We need the last gear of a mower's wheel drive, 40,000 a year. It turns a 12 mm shaft at 33 rpm, both ways, in grease: 3.2 N·m continuous, 4.5 N·m peak.

Heights run outward along the shaft from the face of the inner bearing (inner ring 17.1 mm outside).
- Driving pinion: steel, 12 teeth, module 1.25, 20 degrees, profile shift +0.35, axis 40 mm away, from 13.5 to 27. Each side of its teeth leans 0.6 degrees, thinner outward.
- Ratio: 52 to 12.
- Cross pin through the shaft: 4 × 20 mm, axis at 11.5.
- Shaft collar: 15 mm diameter, from 26 outward.
- A neighbouring gear turns between 6.5 and 13.5, and its tips come within 15.5 mm of our axis.
- Housing: radius 34, closed at 28.

The gear must also stop the shaft from sliding inward.

At 4.5 N·m the teeth carry 4,500 / 32.5 = 138 N. Acetal runs well on steel in grease, and 12 mm of face keeps the roots near 26 MPa at the peak and 18 at the rated torque. At this volume it is moulded, then reamed to 12.07 so that it runs true.

The 52 teeth have a shift of -0.35, which keeps the 40 mm centres. They thicken outward by the same 0.6 degrees by which the pinion thins, so the pair bears across the whole face and the mould still opens.

The teeth start at 15, 1.5 clear of the neighbouring gear. Behind them are a 3 mm rim, a 3 mm web and six 2.2 mm ribs instead of a solid disc, which would sink. The hub narrows to a 16.7 mm foot that meets only the bearing's inner ring, with 0.4 mm of play. A slot across the hub, open at the foot, takes the cross pin: 3.96 wide at its roof and about 4.0 at the pin's axis.

CAD program (CadQuery, mm):

```python
"""Output gear. Its axis is z, which points outward; the inner bearing's face, the brief's zero, lies at z = 6."""

import math
import cadquery as cq

WALL = 3.0
DRAFT = 1.0
FINE = 0.6
THIN = 2.4
THIN_COVE = THIN / 2
SHAFT_D = 12.0
MODULE, COUNT = 1.25, 52
SHIFT = 0.35
BACKLASH = 0.14
GEAR_PLAY = 0.07
TOOTH_DRAFT = 0.6  # of the last stage, alike and opposite on pinion and wheel
FIRST_Z = 6.0
FIRST_W = 5.0
FACE_W = 7.0
OUTPUT_W = 12.0
WHEEL_GAP = 1.5
SECOND_Z = FIRST_Z + FIRST_W + WHEEL_GAP
OUTPUT_Z = SECOND_Z + FACE_W + WHEEL_GAP
SECOND_TOP = OUTPUT_Z + OUTPUT_W
GEAR_FOOT_Z = 6.4
CROSS_PIN_Z = 17.5
OUTER_BEARING_Z = 34.0


def polar(radius, angle):
    return cq.Vector(radius * math.cos(angle), radius * math.sin(angle), OUTPUT_Z)


def slope(height, draft):
    """How far a drafted side moves over a height."""
    return height * math.tan(math.radians(draft))


def make_toothed_disc(module, count, shift, backlash=BACKLASH):
    """A 20 degree involute spur gear with a gap on +x, whose teeth thicken upward."""
    pitch, pressure = module * count / 2, math.radians(20)
    base, root, tip = pitch * math.cos(pressure), pitch + module * (shift - 1.25), pitch + module * (shift + 1)
    thickness = module * (math.pi / 2 + 2 * shift * math.tan(pressure)) - backlash / 2
    step = 2 * math.pi / count
    growth = slope(OUTPUT_W, TOOTH_DRAFT)

    def involute(angle):
        return math.tan(angle) - angle

    def half(r):
        return thickness / (2 * pitch) + involute(pressure) - involute(math.acos(min(base / r, 1)))

    # The tips are flats of a polygon that has its corners in the gaps
    flat = tip * math.cos(half(tip))
    disc = (
        cq.Workplane("XY", origin=(0, 0, OUTPUT_Z))
        .polygon(count, 2 * flat / math.cos(step / 2))
        .extrude(OUTPUT_W, taper=-TOOTH_DRAFT)
    )

    # One gap: a block on the sloping root, trimmed by the conical flanks of both neighbouring teeth
    floor = root * math.cos(step / 2 - half(root))
    gap = (
        cq.Workplane("XZ")
        .polyline([(floor, OUTPUT_Z), (tip + 2, OUTPUT_Z), (tip + 2, SECOND_TOP), (floor + growth, SECOND_TOP)])
        .close()
        .extrude(1.6 * module, both=True)
    )
    flank = cq.Edge.makeThreePointArc(*(polar(r, step / 2 - half(r)) for r in (root, (root + tip) / 2, tip)))
    center, radius = flank.arcCenter(), flank.radius()
    for side in (-1, 1):
        tooth = cq.Solid.makeCone(
            radius, radius + growth, OUTPUT_W, cq.Vector(center.x, side * center.y, OUTPUT_Z), cq.Vector(0, 0, 1)
        )
        gap = gap.cut(cq.Workplane(obj=tooth))

    gaps = [gap.val().rotate(cq.Vector(0, 0, 0), cq.Vector(0, 0, 1), k * 360 / count) for k in range(count)]
    return disc.cut(cq.Workplane(obj=cq.Compound.makeCompound(gaps)))


def turned(*points):
    """A solid of revolution about z from its (radius, z) outline."""
    return cq.Workplane("XZ").polyline(points).close().revolve(360, (0, 0), (0, 1))


def make_output_gear(bore=SHAFT_D + GEAR_PLAY):
    """Its teeth thicken as those of its pinion thin, so they bear across the whole face: 18 MPa at their roots at the rated torque."""
    rim, web, hub_top = MODULE * (COUNT / 2 - 1.25 - SHIFT) - 3, OUTPUT_Z + WALL, OUTER_BEARING_Z - 2
    shoulder = CROSS_PIN_Z - 4

    recess = turned((0, web), (rim - slope(SECOND_TOP - web, DRAFT), web), (rim, SECOND_TOP), (0, SECOND_TOP))
    ribs = (
        cq.Workplane("XY", origin=(0, 0, web - 1))
        .polarArray((8 + rim + 1) / 2, 0, 360, 6)
        .rect(rim + 1 - 8, 2.2)
        .extrude(hub_top - 0.5 - (web - 1), taper=DRAFT)
    )
    hub = turned(
        (0, GEAR_FOOT_Z),
        (8.4 - slope(shoulder - GEAR_FOOT_Z, FINE), GEAR_FOOT_Z),  # bears on the inner bearing's ring, and so holds the shaft inward
        (8.4, shoulder),
        (10 - slope(OUTPUT_Z - shoulder, FINE), shoulder),
        (10, OUTPUT_Z),
        (9.1, web - 1),
        (9.1 - slope(hub_top - (web - 1), FINE), hub_top),
        (0, hub_top),
    )
    gear = make_toothed_disc(MODULE, COUNT, -SHIFT).cut(recess).union(ribs).union(hub)

    # Inside corners on both faces of the web
    def in_corner(edge):
        c = edge.Center()
        return math.hypot(c.x, c.y) < rim and min(abs(c.z - OUTPUT_Z), abs(c.z - web)) < 0.01

    gear = gear.edges().filter(in_corner).fillet(THIN_COVE)

    # Slot for the cross pin, open toward the foot
    slot_top = CROSS_PIN_Z + 2
    mouth = 3.96 / 2 + slope(slot_top - GEAR_FOOT_Z, FINE)
    slot = (
        cq.Workplane("YZ")
        .polyline([(-mouth, GEAR_FOOT_Z), (mouth, GEAR_FOOT_Z), (3.96 / 2, slot_top), (-3.96 / 2, slot_top)])
        .close()
        .extrude(12, both=True)
    )
    shaft = cq.Workplane("XY", origin=(0, 0, GEAR_FOOT_Z)).circle(bore / 2).extrude(hub_top - GEAR_FOOT_Z)
    return gear.cut(slot).cut(shaft)


result = make_output_gear()
```
